Backbone of a gripper that lifts castings out of a die. Datum: the robot's tool face; x runs to the jaws, z across.

- Root: an adapter's front face at x = 18, with two M10 screws at z = ±21 and two 8 mm dowels at z = ±62, all along x. A block behind the part takes three M12 at x = 50, z = 0 and ±42.
- Air cylinder, x = 420 to 502: four M8 at x = 470 and 492, z = ±38.
- Finger pivots: M12 at x = 596, z = ±72. Head spacers: M8 at x = 610, z = ±32.
- Hose clamp: M8 at x = 388, z = −50. Two hoses must cross to the cylinder's side near x = 335.
- Loads across the flat: 600 N at x = 733 and 360 N at x = 600. The pivots are pushed apart by up to 17 kN each.
- Hot castings ahead, spray all round. 1,000 a year.

Everything mounts on one plane, so a flat plate is enough. I choose 6061-T6, 20 thick: the adapter's M10 screws and 8 mm dowels enter its end face and need metal on both sides.

It is 604 long and 220 wide, with the front corners cut back round the pivots. Four 80 mm holes along the middle save about 1.1 kg, and the third, at x = 338, lets the hoses through. The first is the weak section. There the loads make 520 N·m on 140 mm of remaining width, which gives 56 MPa. At the front, the pivots' 17 kN adds less than 20 MPa in the plate's own plane.

The outline and large holes are laser-cut, with 2 mm left on at the root. That end is then milled flat and square to x = 18, because it seats on the adapter. Threads, dowel holes and clearance holes are drilled in a jig, and all threads in the flat go right through. Paint protects it from spray.

The part in build123d (millimetres):

```python
"""Gripper plate. x is the brief's x and y is the brief's z; z runs through the thickness, from the block's face at 0 to the cylinder's at 20."""

import math
from collections import namedtuple
from build123d import *

STOCK = 3  # left on cast faces that are machined
O = (0, 0)
PITCH = {3: 0.5, 4: 0.7, 5: 0.8, 6: 1, 8: 1.25, 10: 1.5, 12: 1.75, 13.157: 1.337, 16: 2, 20.955: 1.814, 24: 3}
TAP_DRILL = {4: 3.3, 5: 4.2, 6: 5, 8: 6.8, 10: 8.5, 12: 10.2, 13.157: 11.8, 16: 14, 20.955: 19, 24: 21}
CLEAR = {4: 4.5, 5: 5.5, 6: 6.6, 8: 9, 10: 11, 12: 13.5, 16: 17.5, 24: 25}


def spot(axis, at, level):
    u, v = at
    return Vector({"X": (level, u, v), "Y": (u, level, v), "Z": (u, v, level)}[axis[-1]])


def sign(way):
    return -1 if way[0] == "-" else 1


def toward(way):
    return spot(way, O, sign(way))


def seat(way, at=O, level=0, turn=0):
    """Places a piece with its z along way and its x turned from the first cross axis."""
    return Plane(spot(way, at, level), spot(way, polar(1, turn), 0), toward(way)).location


def across(axis, level):
    return {"X": Plane.YZ.offset(level), "Y": Plane.XZ.offset(-level), "Z": Plane.XY.offset(level)}[axis[-1]]


def polar(radius, angle, centre=O):
    return (centre[0] + radius * math.cos(math.radians(angle)), centre[1] + radius * math.sin(math.radians(angle)))


def rounded(corners):
    """Outline through corners (u, v) or (u, v, radius)."""
    points, arcs = [Vector(c[0], c[1]) for c in corners], []
    for k, corner in enumerate(corners):
        p, r = points[k], corner[2] if len(corner) > 2 else 0
        a, b = (points[k - 1] - p).normalized(), (points[(k + 1) % len(points)] - p).normalized()
        half = math.radians(a.get_angle(b)) / 2
        arcs.append((p + a * (r / math.tan(half)), p + (a + b).normalized() * (r / math.sin(half) - r), p + b * (r / math.tan(half))) if r else (p,))
    return through(arcs)


def both_halves(half):
    return rounded(half + [(u, -v, *radius) for u, v, *radius in reversed(half)])


def through(arcs):
    edges = []
    for arc, following in zip(arcs, arcs[1:] + arcs[:1]):
        if len(arc) == 3:
            edges.append(Edge.make_three_point_arc(*arc))
        if (following[0] - arc[-1]).length > 1e-6:
            edges.append(Edge.make_line(arc[-1], following[0]))
    return Face(Wire(edges))


def prism(axis, outline, start, end, edges=(0, 0), draft=0):
    """The outline extruded from one level to another, its two rims rounded by edges."""
    plane = across(axis, start)
    with BuildPart() as part:
        with BuildSketch(plane):
            add(outline)
        extrude(amount=spot(axis, O, end - start).dot(plane.z_dir), taper=draft)
        for radius, rim in zip(edges, (0, -1)):
            if radius:
                fillet(part.faces().sort_by(Axis((0, 0, 0), spot(axis, O, end - start)))[rim].edges(), radius)
    return part.part


def spun(axis, profile, at=O):
    """The profile (radius, level, corner radius) revolved about the axis through at."""
    with BuildPart() as part:
        with BuildSketch(Plane.XZ):
            add(rounded(profile))
        revolve(axis=Axis.Z)
    return part.part.moved(seat("+" + axis[-1], at))


Flat = namedtuple("Flat", "name way level outline")
Bore = namedtuple("Bore", "name way at d top floor core lead", defaults=[0, 0])  # core: what is open before; lead: chamfer of a fit
Journal = namedtuple("Journal", "name way at d top floor outer lead", defaults=[1])
Holes = namedtuple("Holes", "name way spots d top depth thread tapped spot_d spot_h reamed", defaults=[0, 0, 0, 0, False])
Groove = namedtuple("Groove", "name way line d top floor")  # along a closed line
Notch = namedtuple("Notch", "name way ends floor")  # a straight 90 degree vee
NOTCH_FLANK = 5


def tapped(name, way, spots, thread, top, length, through=False, spot_d=0, spot_h=0):
    """length: of the thread, or of the wall that it goes through."""
    length += 2.5 * PITCH[thread] * through
    return Holes(name, way, spots, TAP_DRILL[thread], top, math.ceil(length + 2 * PITCH[thread]), thread, length, spot_d, spot_h)


def drilled(name, way, spots, d, top, depth, spot_d=0, spot_h=0, reamed=False):
    return Holes(name, way, spots, d, top, depth, 0, 0, spot_d, spot_h, reamed)


def removed_by(cut):
    s = sign(cut.way)
    if isinstance(cut, Groove):
        return [prism(cut.way, Face(cut.line.offset_2d(cut.d / 2), [cut.line.offset_2d(-cut.d / 2)]), cut.floor, cut.top)]
    if isinstance(cut, Notch):
        a, b = (spot(cut.way, at, cut.floor) for at in cut.ends)
        vee = Plane(a, toward(cut.way), b - a) * rounded([O, (NOTCH_FLANK, -NOTCH_FLANK), (NOTCH_FLANK, NOTCH_FLANK)])
        return [Solid.extrude(vee, b - a) + [Solid.revolve(Face(Wire.make_polygon([p, p + toward(cut.way) * NOTCH_FLANK, p + Vector(vee.vertices().sort_by_distance(a)[-1]) - a])), 360, Axis(p, toward(cut.way))) for p in (a, b)]]
    if isinstance(cut, Flat):
        return [prism(cut.way, cut.outline, cut.level, cut.level + s * (STOCK + 1))]
    r = cut.d / 2
    if isinstance(cut, Bore):
        mouth = [(r, cut.top - s * cut.lead)] * bool(cut.lead) + [(r + cut.lead, cut.top)]
        return [spun(cut.way, [(0, cut.floor), (r, cut.floor), *mouth, (0, cut.top)], cut.at)]
    if isinstance(cut, Journal):
        nose = [(r - cut.lead, cut.top)] + [(r, cut.top - s * cut.lead)] * bool(cut.lead)
        return [spun(cut.way, [(r, cut.floor), (cut.outer / 2, cut.floor), (cut.outer / 2, cut.top), *nose], cut.at)]
    steps = [(0, -cut.depth - 0.6 * r), (r, -cut.depth)]
    steps += [(r, -cut.tapped), (cut.thread / 2, -cut.tapped), (cut.thread / 2, 0)] if cut.thread else [(r, 0)]
    steps += [(cut.spot_d / 2, 0), (cut.spot_d / 2, cut.spot_h), (0, cut.spot_h)] if cut.spot_d else [(0, 0)]
    hole = spun("Z", steps)
    return [hole.moved(seat(cut.way, at, cut.top)) for at in cut.spots]


def machined(blank, cuts):
    with BuildPart() as part:
        add(blank)
        if cuts:
            add([solid for cut in cuts for solid in removed_by(cut)], mode=Mode.SUBTRACT)
    return part.part


def plate(outline, thickness, holes=(), windows=(), cuts=()):
    """A flat piece on z = 0. holes: (spots, diameter)."""
    with BuildPart() as part:
        with BuildSketch():
            add(outline)
            for window in windows:
                add(window, mode=Mode.SUBTRACT)
            for spots, d in holes:
                with Locations(*spots):
                    Circle(d / 2, mode=Mode.SUBTRACT)
        extrude(amount=thickness)
    return machined(part.part, cuts)


def mirrored(spots):
    return [(u, -v) for u, v in spots]


GRIP_PLATE = 20
ADAPTER_T = 18
CYLINDER_SCREWS = [(x, z) for x in (470, 492) for z in (-38, 38)]
GRIP_HOLES = [(138 + 100 * k, 0) for k in range(4)]
GRIP_CLAMP = (388, -50)
FINGER_PIVOT = (596, -72)
FINGER_BOLTS, HEAD_BOLTS = [FINGER_PIVOT, *mirrored([FINGER_PIVOT])], [(610, -32), (610, 32)]
HEAD_FRONT = [(622, -62, 10), (604, -98, 20)]
BLOCK_BOLTS = [(50, z) for z in (-42, 0, 42)]
FOOT_SCREWS, FOOT_PINS = [(0, -21), (0, 21)], [(0, -62), (0, 62)]
GRIP_PLATE_CUTS = [tapped("block and pivot screws", "+Z", BLOCK_BOLTS + FINGER_BOLTS, 12, GRIP_PLATE, GRIP_PLATE, True), tapped("head screws and clamp", "+Z", HEAD_BOLTS + [GRIP_CLAMP], 8, GRIP_PLATE, GRIP_PLATE, True),
                   drilled("cylinder screws", "+Z", CYLINDER_SCREWS, CLEAR[8], GRIP_PLATE, GRIP_PLATE + 1),
                   tapped("adapter screws", "-X", [(z, GRIP_PLATE / 2) for _, z in FOOT_SCREWS], 10, ADAPTER_T, 27),
                   drilled("dowel holes", "-X", [(z, GRIP_PLATE / 2) for _, z in FOOT_PINS], 8, ADAPTER_T, 12, reamed=True)]


def gripper_plate_blank():
    return plate(both_halves([(ADAPTER_T, -110, 22), (530, -110, 20), (560, -98, 20), *HEAD_FRONT[::-1]]), GRIP_PLATE, [(GRIP_HOLES, 80)])


blank = gripper_plate_blank()
cuts = GRIP_PLATE_CUTS

with BuildPart() as part:
    add(blank)
    if cuts:
        add([solid for cut in cuts for solid in removed_by(cut)], mode=Mode.SUBTRACT)

result = part.part
```
